- Keeps mud and water out of the joint where a wheel's drive shaft leaves its hub cap.
- Datum: the shaft's axis and the hub cap's flat outer face.
- A 35 mm steel boss passes through the hub cap. A flat end cap, 52 mm across, is screwed to the boss and leaves 1.5 mm to the hub cap's face.
- The boss runs in a plastic bush, 39 mm outside, that ends 1 mm below that face.
- In normal driving everything turns together. When the robot is pushed with its drives released, the hub turns round the boss at about 50 rpm.
- It must add no noticeable drag then.
- Two per robot, 240 a year.

The two faces mostly stand still to each other but must be able to slide, so the seal has to be soft and slippery rather than tight. A rubber ring squeezed between them would grip and drag when the robot is pushed. Greased felt slides, and the grease keeps the water out.

The ring is 2 mm thick in a 1.5 mm gap. That quarter of squeeze keeps it on both faces. Its bore is 35.2 mm, an easy fit over the 35 mm boss. The outside is 51 mm, so it stays just under the 52 mm end cap and still has a band 6 mm wide on the hub cap's face outside the bush.

It is laser-cut from sheet, which at 240 a year saves a cutting die.

The part in CadQuery (millimetres):

```python
"""End cap gasket."""

import cadquery as cq

CAP_GASKET = (35.2, 51, 2)

bore, outside, length = CAP_GASKET

result = cq.Workplane("XY").circle(outside / 2).circle(bore / 2).extrude(length)
```
